The wooden grip of a coffee grinder's crank is weakest at its inner end, where it is turned down and bored. Design a ring that binds this end and keeps the hand from sliding onto the crank arm.

Datum: the shoulder on the grip. Toward the arm, the turned-down end is 14.9 mm thick and 24.5 mm long, with a 9.5 mm bore for a steel pin. On the other side of the shoulder the grip is 16.6 mm thick. The arm's iron eye begins 24.5 to 25.5 mm from the shoulder, and the grip spins against it.

A hard pull puts 100 N on the grip. Damp hands touch the ring every day. Yearly need: 1,500.

With only 2.7 mm of wood round the bore, the end could split along its grain. A closed metal ring holds it together. I choose free-cutting brass, C360: it doesn't rust in damp hands and is turned from bar complete in one set-up.

The bore is 15 mm, which leaves 0.05 mm all round for epoxy. At the shoulder the ring is 16.6 mm across, flush with the wood, with a wall of 0.8 mm. Toward the arm it swells to a rounded collar 22 mm across, which the fingers feel before they reach the eye.

The ring is 23 mm long. That leaves 1.5 mm of bare wood beyond it, so the wood meets the iron eye and the brass never rubs on it. A 14 mm ring would keep the brass off the eye too, but it would leave 10.5 of the 24.5 mm unbound, at the very end, where a split starts.

The model, in CadQuery:

```python
"""Ferrule. Z = 0 is the collar's face, toward the arm; the grip's shoulder is at z = FERRULE_L."""

import cadquery as cq

FERRULE_BORE = 15
FERRULE_L = 23  # binds the turned-down end, all but the last 1.5 mm, which meets the eye
WAIST_D = 16.6


def outline(corners):
    """A sketch of the face through corners (x, y) or (x, y, radius)."""
    points = [c[:2] for c in corners]
    sketch = cq.Sketch().polygon(points + points[:1])
    for c in corners:
        if c[2:]:
            corner = cq.selectors.NearestToPointSelector((c[0], c[1], 0))
            sketch = sketch.reset().vertices(corner).fillet(c[2])
    return sketch.reset()


def turned(corners):
    """A solid of revolution about Z, through corners (r, z) or (r, z, radius)."""
    return cq.Workplane("XZ").placeSketch(outline(corners)).revolve(360, (0, 0, 0), (0, 1, 0))


FERRULE_PROFILE = [
    (FERRULE_BORE / 2, 0),
    (11, 0, 1.5),
    (11, 3, 1.2),
    (8.8, 6.5, 9),
    (WAIST_D / 2, FERRULE_L),
    (FERRULE_BORE / 2, FERRULE_L),
]

ferrule = turned(FERRULE_PROFILE)

result = ferrule
```
